One plate in each leg of a walking frame ties thigh, knee gears and motor together. Positions are (toward the hip, across) from the knee axis, in mm. Outside: a 42 × 12 ball bearing on the axis, standing 4 proud under a cap with three M3 screws on a 49 circle; a housing 78 high, from −43 to 51, with M6 threads at (−36 and 0, ±34) and (46, ±30) and projecting 4 mm dowels at (−24 and 16, ±34) and (46, ±16); a motor bracket 74 high, with M6 threads at (115 and 129, ±30) and sliding holes for 4 mm dowels at (128, ±8). Inside: a thigh link with clearance holes for M6 at (145, 156, 167, 178 and 189, ±15), which is shifted in steps of 11 to set the thigh's length, and a stop lug that meets 10 mm pins at (−31, 12) and (22, −25), mirrored on the other leg. It sees 80 N m about the axis and, in misuse, 700 N acting 84 mm inboard. Two are needed a year.

Shaft, gears and motor all line up through this plate, so it is milled from 10 mm 6061-T6, with the bearing's seat and all dowel holes made in one set-up.

It is 233 mm long, and steps from 78 mm high at the housing to 74 at the motor. The seat is 8 mm deep and slightly under 42 mm, for a press fit; the 2 mm left behind it, with a 36 mm bore, is the bearing's shoulder. Screw heads are sunk into the inner face, clear of the thigh link and the moving lug. Stop holes for both legs are drilled, so one plate serves left and right. At the stop a pin takes 80 / 0.033 = 2.4 kN.

A window 60 by 32 mm saves mass between housing and motor. Sideways bending is worst in the rails beside it, where a further pair of counterbores at 101 mm leaves about 10 mm of full thickness in each: 700 × 84 / (2 × 10 × 10² / 6) = 176 MPa, against a yield of 240. A pocket under the link saves more mass.

CAD program (FreeCAD, mm):

```python
"""Knee base plate. x runs from the knee axis toward the hip; z = 0 is the wearer's side."""

import math
import FreeCAD as App
import Part
from FreeCAD import Vector

THIGH = 435
KNEE_RANGE = (0, 110)
SIDES = {"left": 1, "right": -1}
PLATE = 10
LEAD_IN = 0.5
CLEAR = {3: 3.4, 4: 4.5, 5: 5.5, 6: 6.6, 8: 9}
COUNTERBORE = {4: (7.5, 4), 6: (11, 6)}  # diameter, depth
BEARING = {6001: (12, 17.1, 28, 8), 6004: (20, 27, 42, 12)}  # bore, over the inner ring, outside, width
BEARING_FIT = 0.01  # m5 and N7: these rings are pressed on and in
SEAT = {6001: BEARING[6001][2], 6004: BEARING[6004][2] - BEARING_FIT}  # the 6004 sits in this plate, in N7; the 6001 in another, in H7
DOWEL_D = 4
DOWEL_OUT = 5
PIN_FIT, PIN_SLIP, REAM_STOCK = 0.01, 0.02, 0.2  # a dowel is tight in one plate and slides in the other
DOWEL_TIGHT, DOWEL_EASY = DOWEL_D - PIN_FIT, DOWEL_D + PIN_SLIP
LIGHT_DEEP = 7  # lightening pockets in the covered faces of the plates
LINK_L = 255
LINK_ROW, HOLE_PITCH, HOLE_EDGE = 15, 11, 10
LINK_STATIONS = [HOLE_EDGE + k * HOLE_PITCH for k in range(5)]  # length adjustment, from each end
FACE_BOLT = 66
THIGH_START = FACE_BOLT - LINK_STATIONS[1]
KNEE_STOP = dict(pin=10, at=33)  # the pin, its distance from the axis
LUG_ANGLE = 22
KNEE_STOP_HOLES = [[(-KNEE_STOP["at"] * math.cos(a), -e * KNEE_STOP["at"] * math.sin(a)) for a in map(math.radians, (KNEE_RANGE[0] - LUG_ANGLE, KNEE_RANGE[1] + LUG_ANGLE))] for e in SIDES.values()]
WINDOW_R = 5
KNEE_H = 78
ARM_H = 74
KNEE_FRONT = 43
INPUT_AT = 41
KNEE_REAR, BASE_REAR = INPUT_AT + PLATE, 190
BASE_WINDOW = (52, 112, 32)  # from, to, width. The 700 N of misuse bends the rails with 176 MPa at the spare counterbores, at 101
BASE_POCKET = (140, 185, 18)  # under the link: from, to, width
CAP_PCD = 49
CAP_HOLES = [(CAP_PCD / 2 * math.cos(a), CAP_PCD / 2 * math.sin(a)) for a in (math.tau * k / 3 for k in range(3))]
BASE_SEAT, BASE_BORE = 8, 36
MOTOR_PLATE_AT = 110
KNEE_SCREW = 30
CLOSING_STATIONS, CLOSING_DOWELS, NOTCH_W = (-36, 0), (-24, 16), 8
CLOSING_SCREWS, CLOSING_PINS = ([(y, r * (KNEE_H - PLATE) / 2) for y in stations for r in (1, -1)] for stations in (CLOSING_STATIONS, CLOSING_DOWELS))
INPUT_SCREWS = [(INPUT_AT + PLATE / 2, r * KNEE_SCREW) for r in (1, -1)]
INPUT_PINS, MOTOR_PINS = [(INPUT_AT + PLATE / 2, r * 16) for r in (1, -1)], [(128, r * 8) for r in (1, -1)]
MOTOR_SCREW_PITCH = 14
MOTOR_SCREWS = [[(MOTOR_PLATE_AT + PLATE / 2 + k * MOTOR_SCREW_PITCH, r * KNEE_SCREW) for r in (1, -1)] for k in (-1, 0, 1)]  # spare, edge, foot
BASE_SCREWS = CLOSING_SCREWS + INPUT_SCREWS + [p for pair in MOTOR_SCREWS for p in pair]
LINK_END = THIGH - THIGH_START - LINK_L
BASE_TAPS = [(LINK_END + s, r * LINK_ROW) for s in LINK_STATIONS[:4] for r in (1, -1)]
UP, DOWN = Vector(0, 0, 1), Vector(0, 0, -1)


def outline(corners):
    """A face from corners (x, y) or (x, y, radius)."""
    points, runs = [Vector(c[0], c[1], 0) for c in corners], []
    for k, (corner, p) in enumerate(zip(corners, points)):
        if len(corner) < 3:
            runs.append([p])
            continue
        a, b = (points[k - 1] - p).normalize(), (points[(k + 1) % len(points)] - p).normalize()
        half, r = math.acos(a.dot(b)) / 2, corner[2]
        runs.append([p + a * (r / math.tan(half)), p + (a + b).normalize() * (r / math.sin(half) - r), p + b * (r / math.tan(half))])
    edges = []
    for run, after in zip(runs, runs[1:] + runs[:1]):
        if len(run) == 3:
            edges.append(Part.Arc(*run).toShape())
        if (after[0] - run[-1]).Length > 1e-6:
            edges.append(Part.makeLine(run[-1], after[0]))
    return Part.Face(Part.Wire(edges))


def oblong(x0, x1, y0, y1, r):
    return [(x, y, r) for x, y in ((x0, y0), (x1, y0), (x1, y1), (x0, y1))]


def drill(part, spots, d, depth, along=DOWN):
    """Holes from these spots on a face."""
    holes = []
    for p in spots:
        hole = Part.makeCylinder(d / 2, depth, p, along)
        # the seam faces the plate's long edge, so that a hole that breaks out there keeps its wall in one piece
        hole.rotate(p, UP, along.z * math.copysign(90, p.y))
        holes.append(hole)
    return part.cut(holes)


def counterbore(part, spots, m, along):
    part = drill(part, spots, CLEAR[m], PLATE, along)
    return drill(part, spots, *COUNTERBORE[m], along)


def notches(part, spots):
    """These counterbores break through the plate's edges; a slot takes off the feather that each would leave."""
    return part.cut([
        Part.makeBox(NOTCH_W, PLATE, COUNTERBORE[6][1], Vector(x - NOTCH_W / 2, math.copysign(KNEE_H / 2, y) - PLATE / 2, 0))
        for x, y in spots
    ])


def seat(part, spot, d, depth, along):
    """A bearing seat with its lead-in."""
    part = drill(part, [spot], d, depth, along)
    return part.cut(Part.makeCone(d / 2 + LEAD_IN, d / 2, LEAD_IN, spot, along))


def level(points, z):
    return [Vector(x, y, z) for x, y in points]


def dowel_holes(part, spots, d, depth, along):
    """Blind reamed holes: the drill goes a little deeper."""
    part = drill(part, spots, d, depth, along)
    return drill(part, spots, round(d - REAM_STOCK, 1), depth + 0.5, along)


BASE_EDGE = [(-KNEE_FRONT, KNEE_H / 2), (KNEE_REAR, KNEE_H / 2), (KNEE_REAR + (KNEE_H - ARM_H) / 2 + 1, ARM_H / 2, WINDOW_R), (BASE_REAR, ARM_H / 2)]
BASE_OUTLINE = BASE_EDGE + [(x, -y, *r) for x, y, *r in BASE_EDGE[::-1]]
BASE_HOLLOW = oblong(*BASE_POCKET[:2], -BASE_POCKET[2] / 2, BASE_POCKET[2] / 2, WINDOW_R)
BASE_OPENING = oblong(*BASE_WINDOW[:2], -BASE_WINDOW[2] / 2, BASE_WINDOW[2] / 2, WINDOW_R)
FACE_SOCKET = DOWEL_OUT + 1

plate = outline(BASE_OUTLINE).extrude(UP * PLATE)
plate = plate.cut(outline(BASE_OPENING).extrude(UP * PLATE))
plate = plate.cut(outline(BASE_HOLLOW).extrude(UP * LIGHT_DEEP))
plate = drill(plate, [Vector(0, 0, PLATE)], BASE_BORE, PLATE)
plate = seat(plate, Vector(0, 0, PLATE), SEAT[6004], BASE_SEAT, DOWN)  # bearing 6004, N7
plate = dowel_holes(plate, level(CLOSING_PINS + INPUT_PINS, PLATE), DOWEL_EASY, FACE_SOCKET, DOWN)
plate = drill(plate, level(MOTOR_PINS, PLATE), DOWEL_TIGHT, PLATE)
plate = drill(plate, level(sum(KNEE_STOP_HOLES, []), PLATE), KNEE_STOP["pin"] - PIN_FIT, PLATE)
plate = counterbore(plate, level(BASE_SCREWS, 0), 6, UP)
plate = notches(plate, CLOSING_SCREWS)
plate = drill(plate, level(BASE_TAPS, PLATE), 6, PLATE)
plate = drill(plate, level(CAP_HOLES, PLATE), 3, PLATE)

result = plate.removeSplitter()
Part.show(result)
```
